- Arm in a thermostat: it carries a snap-action blade and moves it as the dial turns.
- Datum: spindle axis, z 0 on the front plate's rear face, z forward.
- Root: clamped flat against the plate beyond x 32.5, by an M3 screw at (37.5, 0) and Ø2 pegs at (34, ±3.6).
- Spindle: a Ø2.5 screw tip bears on the arm's front at the axis, z −3.7 to −4.3 over the dial's range. The arm must follow it without play.
- Blade: two knife edges, 70°, press toward each other with 55 N at x −5.8, z −8.4 and x 5.8, z −8.25. They must rock freely. The blade's openings there are 6.9 and 9.2 mm wide.
- The blade's contacts lie at x 27.5 and must hardly move when the dial turns. An M3 screw passes the arm there.
- Dry, warm. 50,000 a year.

An arm that must follow a screw for years, and hold 55 N between two edges, is a spring: 301 strip, 0.6 mm thick and 12 mm wide, stamped and formed. It is formed to stand further forward than it sits, so it always presses on the spindle's screw. The program draws it as it sits. Free, the bend at x 31 is 2° flatter, which brings the arm 1.1 mm forward at the spindle, and each lug's bend is 5° more open.

Two bends step it back from the plate. A window, 9.5 × 7 mm, leaves two 2.5 mm rails round x 27.5. The arm bends there, right above the contacts, so they stay put; the window also clears the M3 screw.

Two lugs, 6.5 mm wide, reach back to the blade. Each has a coined V notch, 110° wide and 0.15 mm deep, in which a 70° edge can rock. At a lug's root 55 N × 4.4 mm gives about 620 MPa, which spring temper bears. The lugs lean inward by 15°, so that the edges ride up their tips and drop in.

The part in FreeCAD (millimetres):

```python
"""Lever, drawn as it sits under load, not as it is formed."""

import FreeCAD as App
import Part
from FreeCAD import Vector
from math import cos, radians, sin, tan

PLATE_X1 = 42
CLAMP_X, PEGS, PEG_D = 37.5, [(34, -3.6), (34, 3.6)], 2
LEVER_T, LEVER_W, LEVER_Z, LEVER_BENDS, LEVER_R, NOSE_X = 0.6, 12, -3.7, (31, 15), 2.4, 1.5
LUG_W = 6.5
LUG_LEAN = 15
LUG_TIP = 2
NOTCH = 0.15
NOTCH_ANGLE = 110
SPRING_T = 0.2
SPRING_Z = -8.3
SEAT_X = 5.8
SEAT_RISE = 0.15
CONTACT_X = 27.5


def prism(points, width):
    """A prism, centred on y, from the corners of its outline in the xz plane."""
    outline = Part.makePolygon(points + points[:1])
    outline.translate(Vector(0, -width / 2, 0))
    return Part.Face(outline).extrude(Vector(0, width, 0))


def bent(line, t, width):
    """Bent strip, centred on y, from the corners (x, z, inner radius) of its middle line."""
    points = [Vector(c[0], 0, c[1]) for c in line]
    runs = [(b - a).normalize() for a, b in zip(points, points[1:])]
    normals = [Vector(-run.z, 0, run.x) for run in runs]
    mitres = [(m + n) * (t / 2 / (1 + m.dot(n))) for m, n in zip(normals[:1] + normals, normals + normals[-1:])]
    left = [p + m for p, m in zip(points, mitres)]
    right = [p - m for p, m in zip(points, mitres)]
    body = prism(left + right[::-1], width)
    for i in range(1, len(line) - 1):
        radius = line[i][2]
        inner, outer = left[i], right[i]
        if runs[i - 1].cross(runs[i]).y > 0:
            inner, outer = outer, inner
        # the inner fillet first, so that the outer one never cuts through the strip
        for p, r in ((inner, radius), (outer, radius + t)):
            corner = min(body.Edges, key=lambda edge: edge.CenterOfMass.distanceToPoint(p))
            body = body.makeFillet(r, [corner])
    return body


def wedge(x, z, angles, width):
    """A small prism, centred on y, that opens from its edge at x, z between two angles."""
    tip = Vector(x, 0, z)
    return prism([tip, *[tip + Vector(0.8 * cos(radians(angle)), 0, 0.8 * sin(radians(angle))) for angle in angles]], width)


CLAMP_HOLES = [(CLAMP_X, 0, 3.2), *[(x, y, PEG_D + 0.2) for x, y in PEGS]]


def lug_line(side, seat_z):
    """A lug of the lever. It leans inward, so that an edge of the blade rides up its tip and drops into the notch."""
    lean, z = radians(LUG_LEAN), LEVER_Z - LEVER_T / 2
    x = SEAT_X - (LEVER_T / 2 - NOTCH) / cos(lean)
    return [(0, z), (side * (x + (z - seat_z) * tan(lean)), z, LEVER_R), (side * (x - LUG_TIP * tan(lean)), seat_z - LUG_TIP)]


STRIP_Z = SPRING_Z - SPRING_T / 2
SEATS = [(-1, STRIP_Z), (1, STRIP_Z + SEAT_RISE)]  # where the blade's two edges sit; the second lies further forward, so that its thrust always shuts the switch
ARM_LINE = [(PLATE_X1, -LEVER_T / 2), (LEVER_BENDS[0], -LEVER_T / 2, 3), (LEVER_BENDS[1], LEVER_Z - LEVER_T / 2, 3), (-NOSE_X, LEVER_Z - LEVER_T / 2)]
LUG_LINES = [lug_line(*seat) for seat in SEATS]
LUG_WINDOW, FLEX_WINDOW = (NOSE_X, SEAT_X + 6.4, LUG_W + 1.6, 0.3), (CONTACT_X - 5, CONTACT_X + 4.5, 7, 1.5)

lever = bent(ARM_LINE, LEVER_T, LEVER_W)
for x0, x1, w, radius in (LUG_WINDOW, FLEX_WINDOW):
    window = Part.makeBox(x1 - x0, w, -2 * LEVER_Z, Vector(x0, -w / 2, 2 * LEVER_Z))
    uprights = [edge for edge in window.Edges if edge.BoundBox.ZLength > 1]
    lever = lever.cut(window.makeFillet(radius, uprights))
for x, y, d in CLAMP_HOLES:
    lever = lever.cut(Part.makeCylinder(d / 2, -2 * LEVER_Z, Vector(x, y, 2 * LEVER_Z)))
for line in LUG_LINES:
    lever = lever.fuse(bent(line, LEVER_T, LUG_W)).removeSplitter()
for side, z in SEATS:  # coined V notches
    out = 90 - side * (90 + LUG_LEAN)
    lever = lever.cut(wedge(side * SEAT_X, z, (out - NOTCH_ANGLE / 2, out + NOTCH_ANGLE / 2), LUG_W))

result = lever
Part.show(result)
```
